- This part holds a T-shaped radio antenna up and behind a small quadcopter, away from its battery and other antennas.
- Datum: the axis of an M1.6 cross screw in the tail mount.
- The mount offers a slot 6.7 mm wide, open to the rear, above and below. Its front wall stands 2 mm ahead of the datum. Only the end of the craft's main plate reaches under the slot, by 0.6 mm at the front, with its top 2.7 mm below the datum.
- Antenna: a barrel 3.4 mm thick and 20 mm long, lying across the craft, 10.4 mm behind and 10.7 mm above the datum. A stem 2.4 mm thick points down from its middle, to 3.6 mm below its axis, with the lead at its end.
- The antenna must go in by hand with its lead attached, and neither slide nor fall out. No metal near it.
- Forces are slight, but the antenna gets brushed in roll-overs.
- 1,000 a year.

Metal is excluded and the antenna has to snap in, so the boom is PA12. Powder printing needs no tool. It is built lying on its side, so that the jaws bend along the layers instead of prising them apart.

The foot is 6.4 mm wide and fills the slot with 0.15 mm of play each side. Its flat front face stands against the slot's front wall, so a single screw through a 1.8 mm hole is enough to stop the boom from swinging.

At the top, a 13 mm wide head holds the barrel in a seat of 3.3 mm, a light grip on 3.4. The seat opens to the rear through a 3 mm throat with a flared entry, so the jaws spread by only 0.4 mm in all. A slot 2.6 mm wide below the seat lets the stem and its lead enter from behind. Once in, the stem stands between the slot's sides, and the barrel can't slide.

CAD program (build123d, mm):

```python
"""Antenna boom. Measured from its bolt."""

from build123d import *

BOOM_BOLT, BOOM_W, BOOM_HEAD, BOOM_HEAD_R, BOOM_HEAD_W = (-27.4, 25.7), 6.4, (-37.8, 36.4), 3.3, 13
DIPOLE_BARREL = (3.4, 20)
DIPOLE_STEM, DIPOLE_GRIP, DIPOLE_THROAT = (2.4, 3.6), 0.1, 3
M16 = (1.6, 0.35, 2.9, 0.8, 0.9)
ON_BASE = (Align.CENTER, Align.CENTER, Align.MIN)


def outline(corners, plane=Plane.XY):
    """A closed outline through corners (x, y, radius)."""
    with BuildSketch(plane) as sketch:
        with BuildLine():
            FilletPolyline([c[:2] for c in corners], radius=[c[2] for c in corners], close=True)
        make_face()
    return sketch.sketch


head = (BOOM_HEAD[0] - BOOM_BOLT[0], BOOM_HEAD[1] - BOOM_BOLT[1])
bore, throat = DIPOLE_BARREL[0] - DIPOLE_GRIP, DIPOLE_THROAT / 2
with BuildPart() as boom:
    extrude(outline([(2, -2, 0.5), (2, 1.6, 0.8), (head[0] + 2.4, head[1] + 1, 0), (head[0] - 0.2, head[1] - 2, 0), (-1.4, -2, 1.5)], Plane.XZ), BOOM_W / 2, both=True)
    with Locations(Plane.XZ * Pos(*head)):
        Cylinder(BOOM_HEAD_R, BOOM_HEAD_W - 2)
        with Locations((-0.5, 0, BOOM_HEAD_W / 2 - 0.5), (-0.5, 0, 0.5 - BOOM_HEAD_W / 2)):
            Cylinder(BOOM_HEAD_R + 0.6, 1)
    with BuildSketch(Plane.XZ):
        with Locations(head):
            Circle(bore / 2)
            Polygon((0, throat), (-2.2, throat), (-5, bore / 2 + 0.8), (-5, -bore / 2 - 0.8), (-2.2, -throat), (0, -throat), align=None)
    extrude(amount=BOOM_HEAD_W, both=True, mode=Mode.SUBTRACT)  # the antenna snaps in from behind
    with Locations((head[0] + 0.6, 0, head[1])):
        Box(2.8, 7.6, BOOM_HEAD_R + 1, align=ON_BASE, mode=Mode.SUBTRACT)
    with Locations((head[0] + 1.7, 0, head[1])):
        with GridLocations(0, BOOM_W + 0.4, 1, 2):
            Cylinder(0.5, 2 * BOOM_HEAD_R + 2, mode=Mode.SUBTRACT)
    with Locations((head[0] + DIPOLE_STEM[0] / 2, 0, head[1])):  # the antenna's stem stands in this slot, so that it can't slide along its seat
        Box(6, DIPOLE_STEM[0] + 0.2, BOOM_HEAD_R + 2, align=(Align.MAX, Align.CENTER, Align.MAX), mode=Mode.SUBTRACT)
    with Locations(Plane.XZ):
        Hole(M16[0] / 2 + 0.1)

result = boom.part
```
